This ring sits still in a gearbox housing and carries a row of rollers that run directly on a shaft. Sizes are from its axis and middle plane.

- Housing: bore 62 mm, H7 to K7; fillet up to 1 mm; shoulder at least 2.8 mm high. Ring width 16 mm.
- Rollers: thirteen, 9.0 mm in diameter and 10.2 mm long, centred on the middle plane. Corners 0.6 mm, so they bear over 9.0 mm.
- Diameter under the rollers: 37.533 mm.
- The ring alone guides the rollers endwise, with 0.02 to 0.06 mm of play.
- With the shaft out, rollers hang up to 0.43 mm inward and must stay captive.
- A cage 50.5 mm in diameter turns inside, reaches 6.9 mm each way from the middle and can sag 0.22 mm. Keep 0.5 mm clear.
- Load: 37.4 kN radial, up to 14.4 kN on one roller.
- Splashed oil, up to 130 °C.
- Inside the bore, tools and wheels cut only square to the axis.
- 100,000 a year.

The raceway follows from the rollers: 37.533 + 2 × 9 = 55.533 mm. That leaves a 3.23 mm wall, which the housing backs. Rolling contact at 14.4 kN calls for hard steel, so I choose 100Cr6, turned from tube, through-hardened, ground and honed.

Two ribs guide the rollers. Their feet stand 10.25 mm apart, for 0.05 mm of play, and their faces lean open by 0.3° to let an oil wedge form. A rib bore of 52.5 mm clears the cage by 1.0 mm, or 0.78 mm when it sags. It also makes the ribs 1.52 mm high, far more than the rollers' 0.43 mm drop.

Where raceway meets rib, a relief of 0.3 mm radius and 0.1 mm depth gives the honing stone room. It is tangent to the rib's face because the tools can't reach under it. The 9.2 mm of raceway left still holds the full 9.0 mm of bearing length. The outer corners are cut back 1.2 mm to clear the fillet.

The model, in CadQuery:

```python
"""Outer ring. A channel with two ribs, about its middle plane."""

from math import cos, radians, sin, sqrt, tan
import cadquery as cq

OUTSIDE_D = 62.0  # ISO 15 series 02, for a housing bore of 62 H7 to K7
WIDTH = 16.0  # ISO 15 series 02
CORNER = 1.2  # ISO 582: clears a housing fillet of 1
CORNER_R = 1.8
RIB_D = 52.5
RIB_CHAMFER = 0.3
END_PLAY = 0.05  # of the rollers between the ribs' feet
RIB_LEAN = 0.3  # degrees that each guiding face leans open, for a wedge of oil
RIB_EDGE = 0.2  # radius where a guiding face meets the rib's bore
RELIEF_R = 0.3  # clears the roller's corner and the honing stone; tangent to the rib, not cut under it
RELIEF_DEPTH = 0.1
SHAFT_D = 37.5  # DIN 5412-1 diameter under the rollers, for a hardened and ground journal of g6 or h5
SHAFT_ALLOWANCE = 0.033  # the middle of ISO 286 F6, +0.025 to +0.041
ROLLER_D = 9.0
ROLLER_L = 10.2  # bears on 9 of raceway, for a dynamic rating of 39 kN
RACE_D = SHAFT_D + SHAFT_ALLOWANCE + 2 * ROLLER_D
RACE_W = ROLLER_L + END_PLAY
RIB_FOOT_R = RACE_D / 2 + RELIEF_DEPTH - RELIEF_R
RIB_OPENING = (RIB_FOOT_R - RIB_D / 2) * tan(radians(RIB_LEAN))
TRACK_W = RACE_W - 2 * (RELIEF_R + sqrt(RELIEF_R ** 2 - (RELIEF_R - RELIEF_DEPTH) ** 2))  # wider than the 9 on which a roller bears

outside, rib, race, face = OUTSIDE_D / 2, RIB_D / 2, RACE_D / 2, WIDTH / 2
lean = radians(RIB_LEAN)
rib_corner = RACE_W / 2 + RIB_OPENING
setback = RIB_EDGE * tan((radians(90) - lean) / 2)  # from the rib's sharp corner to the ends of its radius

result = (
    cq.Workplane("XZ")
    .moveTo(race, 0)
    .lineTo(race, TRACK_W / 2)  # raceway
    .radiusArc((RIB_FOOT_R, RACE_W / 2), -RELIEF_R)
    .lineTo(rib + setback * cos(lean), rib_corner - setback * sin(lean))
    .radiusArc((rib, rib_corner + setback), RIB_EDGE)
    .lineTo(rib, face - RIB_CHAMFER)
    .lineTo(rib + RIB_CHAMFER, face)
    .lineTo(outside - CORNER, face)
    .radiusArc((outside, face - CORNER), CORNER_R)
    .lineTo(outside, 0)
    .close()
    .revolve(360, (0, 0, 0), (0, 1, 0))
    .mirror("XY", union=True)
)
```
